Two contactors stand side by side, and closing both would short two phases. This piece hangs between their carriers and must stop that without electricity. Positions are from its pivot axis, in mm.

- Bearings: one hole of 3.25 in each half of the case, 1.75 deep, with 4.5 between their faces.
- Carriers: each has a vertical shoe, 2 thick and 14 deep, with its inner face 5.75 from the axis. Its lower edge is 10 below the axis when open and 14.5 when closed. The main contacts touch after 3 of travel.
- With one side closed, the other's contacts stay at least 1 open. Pulled together, the two must never both close. A single side must close freely.
- Load: up to 25 N from each shoe.
- Room: a slot 7 wide reaching 3 above the axis, with windows into both drives from 8.5 to 14 below it.
- 50,000 a year.

An anchor does all three jobs in one piece. Its flukes reach 7 mm to each side, so 1.25 mm lies under each shoe. One shoe coming down swings its fluke inwards by about 6° and passes. The other fluke rises to within about 0.2 mm of the second shoe and bars it. If both shoes come down with equal force, they jam after about 1 mm, with some 2 mm of contact gap left before play; a stronger one may pass, but the other is then barred.

The flukes slope down outwards at 15°, so a shoe bears on its inner edge, 5.75 mm out. There 25 N bends the fluke over 4 mm beside the stem: 101 N·mm on a 4 × 2.9 mm section is about 18 MPa, low for PA6-GF30.

The stem is 3.4 mm wide, which leaves it room to swing in the 7 mm slot. Pivot stubs of 3 mm are moulded on, so the rocker needs no separate pin.

CAD program (OpenSCAD, mm):

```openscad
// Interlock rocker. An anchor that hangs between the carriers. The shoe of one swings it aside and holds it there, with its other fluke
// under the other carrier's shoe; driven together, both stop after a third of the contact gap

$fn = 96;

WALL = 2;
PLAY = 0.25;
SIDES = [-25, 25];
ROOM_W = 39;
CEILING_Z = 52.5;
WEB_D = 4;
CARRIER_Z = CEILING_Z - WALL;
BASE_W = ROOM_W - 2 * PLAY;
SHOE_H = 8;
ROCKER_ARM = 7;
ROCKER_NOSE = 1.2;
ROCKER_STEM = 3.4;
ROCKER_HUB = 2.7;
ROCKER_H = 13;
ROCKER_T = 4;
PIVOT = 3;
ROCKER_Z = 52.5;
ROCKER_SLOPE = 15;
ROCKER_SWING = 7.5;

slope = tan(ROCKER_SLOPE);
shoe_x = SIDES[1] - BASE_W / 2;
shoe_z = CARRIER_Z - SHOE_H - ROCKER_Z;
ridge = shoe_z * cos(ROCKER_SWING) - shoe_x * sin(ROCKER_SWING)
    + slope * (shoe_x * cos(ROCKER_SWING) + shoe_z * sin(ROCKER_SWING));
tip = ridge - slope * ROCKER_ARM;

module anchor() {
    polygon([
        [0, ridge],
        [-ROCKER_ARM, tip],
        [PLAY - ROCKER_ARM, tip - ROCKER_NOSE],
        [0, -ROCKER_H],
        [ROCKER_ARM - PLAY, tip - ROCKER_NOSE],
        [ROCKER_ARM, tip]
    ]);
    translate([-ROCKER_STEM / 2, tip])
        square([ROCKER_STEM, -tip]);
    circle(ROCKER_HUB);
}

module rocker() {
    rotate([90, 0, 0]) {
        linear_extrude(ROCKER_T, center = true)
            anchor();
        cylinder(h = 2 * WEB_D, d = PIVOT, center = true);
    }
}

rocker();
```
